Two leads enter the bending wrist of a desktop robot through its left pivot. That pivot is the part wanted here.

Measured from the wrist's middle plane, along the bend axis:

- the printed wrist body has a flat face at 25 mm, in a 25.2 mm recess 1 mm deep, with M3 threads on an 18.5 mm circle, every 120°;
- a groove for the leads, 5 mm wide and 2.2 mm deep, crosses that face from the middle outward, 44° to one side of one thread. Centred 60° to the other side of the same thread, a channel 6 mm wide behind the face leaves only 1.5 mm of plastic;
- a 25 × 32 × 4 mm bearing lies from 27.7 to 31.7 mm, its outer ring in the forearm. Only the inner ring may be touched from outside;
- the leads, 3 and 1.6 mm thick, sit in a split grommet 10 mm across and 6 mm long, and coil round the pivot just outside it, so no screw head may stand out;
- radial load is 40 N at peak. With the forearm rolled on its side, 8 N acts along the axis.

The pivot is pressed in with its bearing and must come out for repair without prying on plastic. Yearly quantity 100; dry, indoor use.

Leads through the middle and a bearing round the outside leave a narrow ring for the screws, so the sizes follow from there. I turn the part from aluminium 6061-T6, with journal and shoulder in one chucking.

The bore is 10 mm for the grommet. The journal is 25.01 mm, a light press in the inner ring, and ends in a rim 0.1 mm short of the wrist's face. A 27 mm shoulder outside the bearing takes the load along the axis and stays clear of the outer ring.

Three M3 screws are countersunk, so that nothing catches the coiling leads. Their heads, 6.7 mm across on the 18.5 mm circle, leave about 0.5 mm of flat face on either side after the edges are chamfered. That is little, but the load is only 40 N.

Three M3 threads between the screws take jacking screws. They draw stub and bearing apart in line. On the wrist's bare face they would do damage: one tip would land half over the lead groove, and another on only 1.5 mm of plastic. So they push on a steel ring that lies on that face, 23 mm across and 1 mm thick, with a 10 mm bore and three 3.4 mm holes for the fixing screws. To make room for it, the stub's inner end stands back to 26 mm, all but a rim 0.9 mm thick, which ends at 25.1 mm and centres the stub in the recess. The ring is threaded onto the leads just before the stub.

The part in CadQuery (millimetres):

```python
"""Wrist stub."""

import cadquery as cq

B6705_BORE, B6705_WIDTH = 25, 4
CLEAR = {2.5: 2.9, 3: 3.4, 4: 4.5}  # clearance holes
LEAD_IN = 0.4
GRIP = 0.01  # k6: a light press in the bearing's inner ring
PIVOT_RIM, PIVOT_RIM_BORE = 25.1, 23.2  # the rim centres the stub in the wrist, just clear of its face
PIVOT_END = 26  # inside the rim: a steel ring, 23 x 10 x 1, lies between here and the wrist and takes the tips of the jacking screws
PIVOT_BEARING = 27.7
PIVOT_HEADS = 33.7
PIVOT_BUSH = 10
PIVOT_SHOULDER = 27
PIVOT_CIRCLE = 18.5

PIVOT_OUT = PIVOT_BEARING + B6705_WIDTH
SEAT_R = (B6705_BORE + GRIP) / 2
SHOULDER_R = PIVOT_SHOULDER / 2
BUSH_R = PIVOT_BUSH / 2

# half section (radius, height), with lead-ins on its edges
WRIST_STUB = [
    (SEAT_R - LEAD_IN, PIVOT_RIM),
    (SEAT_R, PIVOT_RIM + LEAD_IN),
    (SEAT_R, PIVOT_OUT),
    (SHOULDER_R - LEAD_IN, PIVOT_OUT),
    (SHOULDER_R, PIVOT_OUT + LEAD_IN),
    (SHOULDER_R, PIVOT_HEADS - LEAD_IN),
    (SHOULDER_R - LEAD_IN, PIVOT_HEADS),
    (BUSH_R + LEAD_IN, PIVOT_HEADS),
    (BUSH_R, PIVOT_HEADS - LEAD_IN),
    (BUSH_R, PIVOT_END + LEAD_IN),
    (BUSH_R + LEAD_IN, PIVOT_END),
    (PIVOT_RIM_BORE / 2, PIVOT_END),
    (PIVOT_RIM_BORE / 2, PIVOT_RIM),
]

stub = (
    cq.Workplane("XZ")
    .polyline(WRIST_STUB)
    .close()
    .revolve(360, (0, 0), (0, 1))
    .faces(">Z")
    .workplane(origin=(0, 0, PIVOT_HEADS))
    .polarArray(PIVOT_CIRCLE / 2, 60, 360, 3)
    .cskHole(CLEAR[3], 2.24 * 3, 90)
    .polarArray(PIVOT_CIRCLE / 2, 0, 360, 3)
    .hole(3)  # M3, for jacking screws
)

result = stub
```
